Cleaning staff pull a roller brush out through the right flank of a robot. This door closes that way out, and must come off and go back without tools.

Datum: centre line, y rearward, z from the floor. The opening runs from y = 234 to 350 below z = 73, and to y = 293 above that, up to z = 150. A moving bumper end needs the corner ahead of y = 249 and below z = 49.

The flank's outer face lies 248 from the centre line at y = 235, z = 52, and 241.5 at z = 149. At y = 350 it lies 235 out at z = 52. It is gently curved.

A steel deck, z = 70 to 73, ends 7 inside that face and stops at y = 331. A steel ear lies 2.65 inside the face at its M4 thread, which is at y = 283, z = 95.

It sees knocks from shoes and trolleys. We build 200 a year.

One screw has to hold a stepped, curved panel, so something else must locate it. Two ribs on the inside do that: they take the deck's edge between them with 0.3 of play above and below, and reach 5 over it. The door hooks onto the deck, and a single M4 thumb screw keeps it there.

Ribs and a boss on a curved wall would need undercuts or gluing in a formed part. I print it in PA12, then tumble and paint it to match the cover around it.

The wall is 2.3 thick. It keeps 1 mm from the opening's edges and follows the step at the deck. The lower front corner is cut away to y = 261 and z = 52 for the bumper. Round the 5 mm screw hole a 14 mm boss stands on the steel ear, so that tightening the screw does not bend the wall. The boss runs out through the wall and ends about 0.9 proud of the face, as a flat seat for the screw's head.

CAD program (FreeCAD, mm):

```python
"""Brush door."""

import FreeCAD as App
import Part
from FreeCAD import Vector
import math

UP = Vector(0, 0, 1)
PLATE = 3
WALL = 3
HULL_TURNS = (7, 78, 20, 34, 41)
HULL = ((20, 17, (1440, 82, 1000, 440), HULL_TURNS), (480, 47, (1070, 104, 330, 620), HULL_TURNS))  # z, front, radii
BAND_FOOT = 50
BAND_END = 234
SKIRT_FOOT, WAIST = 30, 150
STRIP_END = 205
CAP_L = 29
BUMP = 15
DECK_Z = 70
DECK_INSET = 7
FRONT_DECK_END = 331
DECK_TOP = DECK_Z + PLATE
STAYS = {"Side": (240, 310)}  # where each pair of cover stays meets the wall
STAY_GAP = 0.55
DOOR_T, DOOR_ENDS, DOOR_SCREW = 2.3, (293, 350), (27, -55)  # the door's rear edge above and below the deck; its screw, ahead of the stay and from the waist


def sin(degrees):
    return math.sin(math.radians(degrees))


def cos(degrees):
    return math.cos(math.radians(degrees))


def slab(x=(-400, 400), y=(-100, 800), z=(0, 1000)):
    return Part.makeBox(x[1] - x[0], y[1] - y[0], z[1] - z[0], Vector(x[0], y[0], z[0]))


def plan(front, radii, turns, inset=0.0, z=0.0):
    x, y, heading, arcs = 0.0, front + inset, 0, []
    for r, turn in zip([*(r - inset for r in radii), None], turns):
        r = r or x / sin(heading)
        cx, cy = x - r * sin(heading), y + r * cos(heading)
        arcs.append([(cx + r * sin(heading + turn * k), cy - r * cos(heading + turn * k)) for k in (0, 0.5, 1)])
        (x, y), heading = arcs[-1][2], heading + turn
    arcs += [[(-x, y) for x, y in arc[::-1]] for arc in arcs[::-1]]
    return Part.Wire([Part.Arc(*(Vector(x, y, z) for x, y in arc)).toShape() for arc in arcs])


def walls(rows, inset):
    return Part.makeLoft([plan(front, radii, turns, inset, z) for z, front, radii, turns in rows], True, True)


def on_wall(x, y, z):
    """The hull's tangent plane at height z, where it is seen from the middle toward x, y; its y runs up the wall."""
    hull = walls(HULL, 0)
    middle, toward = Vector(0, 300, z), Vector(x, y - 300, 0)
    sight = Part.makeLine(middle, middle + toward * 2).common(hull)
    point = max((v.Point for v in sight.Vertexes), key=lambda p: p.dot(toward))
    face = min(hull.Faces, key=lambda f: f.distToShape(Part.Vertex(point))[0])
    normal = face.normalAt(*face.Surface.parameter(point))
    x_dir = UP.cross(normal).normalize()
    return App.Placement(point, App.Rotation(x_dir, normal.cross(x_dir), normal, "ZXY"))


side_x, side_y = STAYS["Side"]
DOOR_KNOB = on_wall(-side_x, side_y, WAIST) * App.Placement(Vector(*DOOR_SCREW, 0), App.Rotation())
CAP_NOTCH = (STRIP_END + CAP_L + BUMP + 12, BAND_FOOT + 2)  # in the skirt: rear edge and top


def door_way(play):
    """The skirt's right end, where the roller brush comes out."""
    (upper, lower), step = (end - play for end in DOOR_ENDS), DECK_TOP - play
    points = [(0, 0), (lower, 0), (lower, step), (upper, step), (upper, WAIST), (0, WAIST), (0, 0)]
    return Part.Face(Part.makePolygon([Vector(0, y, z) for y, z in points])).extrude(Vector(-300, 0, 0))


door = walls(HULL, 0).common(door_way(1))
door = door.common(slab(y=(BAND_END + 1, 800), z=(SKIRT_FOOT, WAIST - 1)))
door = door.cut(walls(HULL, DOOR_T))
door = door.cut(slab(y=(0, CAP_NOTCH[0]), z=(0, CAP_NOTCH[1])))
for z, end in ((DECK_TOP + 0.3, DOOR_ENDS[0] - 4), (DECK_Z - 2.3, FRONT_DECK_END)):  # two ribs take the deck's edge between them
    rib = slab((-300, 0), (BAND_END + 4, end), (z, z + 2)).common(walls(HULL, 1))
    door = door.fuse(rib.cut(walls(HULL, DECK_INSET + 5)))

# a boss stands on the stay's ear
boss = Part.makeCylinder(7, WALL + STAY_GAP, Vector(0, 0, -WALL - STAY_GAP))
door = door.fuse(boss.transformed(DOOR_KNOB.toMatrix())).removeSplitter()
hole = Part.makeCylinder(2.5, 2 * WALL, Vector(0, 0, -2 * WALL))
door = door.cut(hole.transformed(DOOR_KNOB.toMatrix()))

result = door
Part.show(result)
```
